A spray drone's rectangular frame needs a cross member at its front and one at its rear, 1,000 a year, and one part must serve both places. Measured from its centre, a corner tongue 66.6 mm high and 16.6 mm thick enters each end from x = ±123 mm, 32 mm deep, with M4 threads in both faces at x = ±114 and ±96 mm, 26 mm above and below centre. The inner screws also hold battery rails or a tray. The top needs M4 threads for a battery latch at the middle and for its stop at x = −15.5 mm, 5 mm toward the battery; the battery face needs one at x = 66 mm, 26 mm below centre. At the front, a stay uses the middle thread from below. A rotor at full thrust bends the member with 106 N m, outdoors and in spray.

The load is bending in the upright plane, so I want a tall, thin-walled box that slips over the tongues. A 70 × 20 mm section with 1.5 mm wall leaves 67 × 17 mm inside: 0.2 mm a side for epoxy. It is 6063-T6 box, sawn to 246 mm, drilled in a jig and anodised, so it needs no tooling of its own.

Each upright face has eight 4.5 mm holes over the tongues' threads. At those holes the section modulus is still about 3,640 mm³, and 106 N m gives 29 MPa.

A 1.5 mm wall is too thin to tap, so the latch, its stop and the battery's key get rivet nut seats: 6 mm holes with a small countersink, so that the nuts lie flush. The stop's seat departs from the brief: it lies 3.5 mm from the middle instead of 5. At 5 its centre would be 3.5 mm from the inside of the side wall, and a nut that swells to about 9 mm when set needs 4.5 mm, so it would jam there by 1 mm; at 3.5 it has 5 mm to the wall. I've asked the latch's designer to move the edge that meets the stop when open 1.5 mm with it. That leaves the latch's lever 12 mm wide, so the corners at its end need a radius of 5 mm instead of 6. Turned over about its fore-and-aft axis, the same beam serves the front, where the latch's middle seat faces down and takes the stay.

CAD program (CadQuery, mm):

```python
"""Cross beam."""

import cadquery as cq

SIDES = (1, -1)
CLEAR = {3: 3.4, 4: 4.5, 5: 5.5, 6: 6.6}  # clearance holes by thread
CORNER_X = 155
BEAM_W, BEAM_H, BEAM_WALL, BEAM_R = 20, 70, 1.5, 1
BEAM_GAP = 32  # from a corner's centre to the end of a beam
TONGUE_RIBS = (41, 59)
BEAM_SCREW_Z = 26
NUT_D = 6
NUT_HEAD = (7, 0.5)
LATCH_STOP = (-15.5, -3.5)  # its rivet nut swells to 9 across when set, and so clears the side wall by 0.5
BAY_KEY = (66, 4)


def four(a, b):
    return [(i * a, j * b) for i in SIDES for j in SIDES]


def box_beam(plane, length):
    outer = (
        cq.Workplane(plane)
        .rect(BEAM_W, BEAM_H)
        .extrude(length / 2, both=True)
        .edges("|X")
        .fillet(BEAM_R)
    )
    inner = (
        cq.Workplane(plane)
        .rect(BEAM_W - 2 * BEAM_WALL, BEAM_H - 2 * BEAM_WALL)
        .extrude(length / 2, both=True)
    )
    return outer.cut(inner)


CROSS_L = 2 * (CORNER_X - BEAM_GAP)
CROSS_SCREWS = [p for rib in TONGUE_RIBS for p in four(CORNER_X - rib, BEAM_SCREW_Z)]  # the inner ones also hold the tray or the rear rails
LATCH_NUTS = [(0, 0), LATCH_STOP]
KEY_NUT = (BAY_KEY[0], -BEAM_SCREW_Z)


def make_cross_beam():
    return (
        box_beam("YZ", CROSS_L)
        # screws through both side walls, and the key's rivet nut in one
        .copyWorkplane(cq.Workplane("XZ", origin=(0, -BEAM_W / 2, 0)))
        .pushPoints(CROSS_SCREWS)
        .hole(CLEAR[4])
        .pushPoints([KEY_NUT])
        .cskHole(NUT_D, NUT_HEAD[0], 90, depth=BEAM_WALL)
        # rivet nuts for the latch in the top wall
        .copyWorkplane(cq.Workplane("XY", origin=(0, 0, BEAM_H / 2)))
        .pushPoints(LATCH_NUTS)
        .cskHole(NUT_D, NUT_HEAD[0], 90, depth=BEAM_WALL)
    )


result = make_cross_beam()
```
